This piece carries both feet of a clockwork hopping toy and is rocked by a crank. All positions are from the pivot axis, which runs from side to side.

- Pivot: a steel axle, 1.5 mm thick, with a 1.7 mm press seat at its left end. It turns in case lugs that end 8.3 mm left and right of the middle.
- Crank: axis 7 mm behind and 12 mm above; its 2 mm pin circles at a radius of 1.9 mm. On the right side, the pin is free from 8.0 to 10.7 mm off the middle. It is already in place when this piece is fitted.
- Feet: ABS sockets of 3.1 x 4.7 mm, 9.9 mm each side of the middle and 11 mm behind, with floors 19 mm below.
- Stops at about 9.5 degrees each way: the case's underside, 3.5 mm above, and a ledge 12.2 to 13.8 mm behind and about 3.4 mm below.
- Loads: 0.7 N from the pin; a side push of 30 N at the feet, 23 mm below.
- Make 200,000 a year.

Both legs must swing as one, so I make them one ABS moulding with a cross bar at the knees. ABS also cements into the sockets. Each leg is 3 x 4.6 mm and hangs on an arm 7 mm high, from 2 mm below the pivot to 5 mm above.

The right arm carries a fork with a 2.2 mm slot, open at the top, so it slides over the pin. The prongs are 2 mm thick and reach 1.5 mm past the pin's farthest centre. The bar is 8 mm deep from front to back and 2.6 mm high. Its rear edge lies between the two stops, so it needs no stop faces of its own.

The left eye is 1.68 mm and grips the axle's seat; the right one is 1.54 mm and lets its end in.

In a side push one arm leans on its lug and takes all 30 N. In an arm 4 mm high that makes 30 x 7.5 / 6 = 38 MPa. The tipping of the frame adds 35 N up or down at its eye, for 35 x 7.5 / 8 = 33 MPa more. Together that is 71 MPa, and ABS yields at about 40. So the arms are 7 mm high, with the 3 mm added on top, where only the pin passes, 9 mm above the pivot: 30 x 7.5 / 10.5 + 35 x 7.5 / 24.5 = 32 MPa.

The bar and the legs pass the same push on. The 30 N act 11 mm ahead of the legs and bend the bar sideways. If it takes that alone, a bar 3 mm deep has 30 x 11 / 3.9 = 85 MPa. So it runs on 5 mm forward, under the case: 30 x 11 / 27.7 = 12 MPa. The feet are cemented to each other, so each leg takes 15 N and bends about its middle, 8.3 mm below the pivot. That adds 15 x 8.3 / 9 = 14 MPa in the bar, and makes 15 x 6.3 / 6.9 = 14 MPa in a leg. The 35 N at the eyes twist the bar and bend the legs fore and aft, about half each:

- Bar: 35 x 11 / 2 / 14.5 = 13 MPa of shear, which with the 26 MPa of bending counts as 35 MPa.
- Leg: 35 x 11 / 2 / 10.6 = 18 MPa, and 3 MPa along it, so 14 + 18 + 3 = 35 MPa.

Both stay below 40, with less to spare than the arms.

The room between the legs widens each way from the bar for the mould's draft, and a slide on each side forms a leg.

CAD program (build123d, mm):

```python
"""Leg rocker. Both legs, each on an arm from the pivot; the cross bar at their knees; on the right, the fork for the crank pin."""

from math import asin, atan2, cos, degrees, hypot, radians, sin, tan
from build123d import *

UP = (Align.CENTER, Align.CENTER, Align.MIN)
DRAFT = 1
SNUG = 0.02  # interference of a steel shaft in plastic, on the diameter
PIN_PLAY = 0.04  # of the axle's end in the right eye, on the diameter
LEAD_IN = 0.3  # countersink of the left eye; the legs' ends are chamfered by twice this
LEG_X, LEG_Y = 9.9, 4
ANKLE_H = 8.5
ANKLE_SOCKET = 4.5
PIVOT_Y = -7
PIVOT_Z = 23
AXLE_D = 1.5
AXLE_SEAT_D = 1.7
LEG_T, LEG_W, ARM_W, FORK_T = 3, 4.6, 4, 2
ARM_TOP = 5  # above the pivot; it makes the arms 7 mm high, for a side push at the feet
PIVOT = (-7, -12)  # from the crank shaft, rearward and upward
ARM_L = hypot(*PIVOT)
ARM_LEAN = degrees(atan2(PIVOT[0], -PIVOT[1]))
THROW = 1.9
CRANK_PIN_D = 2
FORK_PLAY, PRONG_W = 0.2, 1.8
SWING = degrees(asin(THROW / ARM_L))  # 7.9 each way
STOP = SWING + 1.6
KNEE = LEG_Y - PIVOT_Y + LEG_W / 2  # from the pivot to the back of legs and cross bar
BAR_W, BAR_H, BAR_ROUND = 3, 2.6, 1.2
BAR_REACH = 5  # the cross bar runs on so far forward between the arms, for the same push
CASE_R = 8.5
BAR_TOP = (-PIVOT[1] - CASE_R - KNEE * sin(radians(STOP))) / cos(radians(STOP))


def rod(start, end, d):
    start, end = Vector(start), Vector(end)
    with BuildPart() as part:
        with Locations(Plane(start, z_dir=end - start)):
            Cylinder(d / 2, (end - start).length, align=UP)
    return part.part


def lead_in(at, d, face, way, size=LEAD_IN):
    """The countersink of a bore along z, which goes in from that face toward `way`."""
    with BuildPart() as mouth:
        with Locations(Plane((*at, face), z_dir=(0, 0, way))):
            Cone(d / 2 + size, d / 2, size, align=UP)
    return mouth.part


def between_legs(reach=30):
    """The room between the legs, which widens by the draft each way from a line 1.5 mm ahead of the cross bar's back."""
    x, y, wider = LEG_X - LEG_T / 2, KNEE - BAR_W / 2, reach * tan(radians(DRAFT * 0.6))
    side = [(x + wider, y - reach), (x, y), (x + wider, y + reach)]
    with BuildPart() as room:
        with BuildSketch():
            Polygon(*side, *[(-a, b) for a, b in reversed(side)], align=None)
        extrude(amount=reach, both=True)
    return room.part


AXLE_L = 2 * LEG_X + LEG_T

drop, inner = PIVOT_Z - ANKLE_H + ANKLE_SOCKET, LEG_X - LEG_T / 2
slot_w = CRANK_PIN_D + FORK_PLAY
fork_x, fork_from, fork_to = slot_w / 2 + PRONG_W, ARM_L - THROW - 2.8, ARM_L + THROW + 1.5
fork = [(ARM_W / 2, 0), (ARM_W / 2, fork_from - 2), (fork_x, fork_from), (fork_x, fork_to)]
with BuildPart() as rocker:
    for side in (1, -1):
        with BuildSketch(Plane.YZ.offset(side * LEG_X)) as leg:
            Polygon((0, ARM_W / 2), (0, -ARM_W / 2), (KNEE - LEG_W, -ARM_W / 2), (KNEE - LEG_W, -drop), (KNEE, -drop), (KNEE, ARM_TOP), (ARM_TOP - ARM_W / 2, ARM_TOP), align=None)
            fillet(leg.vertices().sort_by_distance((KNEE - LEG_W, -ARM_W / 2, 0))[0], BAR_ROUND)
            chamfer(leg.vertices().group_by(Axis.Y)[0], 2 * LEAD_IN)
            Circle(ARM_W / 2)
        extrude(amount=LEG_T / 2, both=True)
    with BuildSketch(Plane.YZ.offset(-inner)):
        with Locations(Rot(0, 0, ARM_LEAN)):
            Polygon(*fork, *[(-a, b) for a, b in reversed(fork)], align=None)
            with Locations((0, ARM_L + 2)):
                SlotCenterToCenter(2 * (THROW + 2.3), slot_w, rotation=90, mode=Mode.SUBTRACT)
    extrude(amount=-FORK_T)
    add(between_legs(), mode=Mode.SUBTRACT)
    with BuildSketch(Plane.XZ.offset(-KNEE)):  # the cross bar, rounded into the legs
        with Locations((0, BAR_TOP)):
            Rectangle(2 * LEG_X, BAR_H + BAR_ROUND, align=(Align.CENTER, Align.MAX))
        with Locations((0, BAR_TOP - BAR_H)):
            RectangleRounded(2 * (inner + 0.1), 4 * BAR_ROUND, BAR_ROUND, align=(Align.CENTER, Align.MAX), mode=Mode.SUBTRACT)
    extrude(amount=BAR_W)
    with BuildSketch(Plane.XZ.offset(BAR_W - KNEE)):  # its reach forward, under the case
        with Locations((0, BAR_TOP)):
            Rectangle(2 * LEG_X, BAR_H, align=(Align.CENTER, Align.MAX))
    extrude(amount=BAR_REACH, taper=DRAFT * 0.6)
    for side, d in ((1, AXLE_SEAT_D - SNUG), (-1, AXLE_D + PIN_PLAY)):
        add(rod((0, 0, 0), (side * AXLE_L, 0, 0), d), mode=Mode.SUBTRACT)
    with Locations(Plane.YZ):
        add(lead_in((0, 0), AXLE_SEAT_D - SNUG, AXLE_L / 2, -1), mode=Mode.SUBTRACT)

result = rocker.part
```
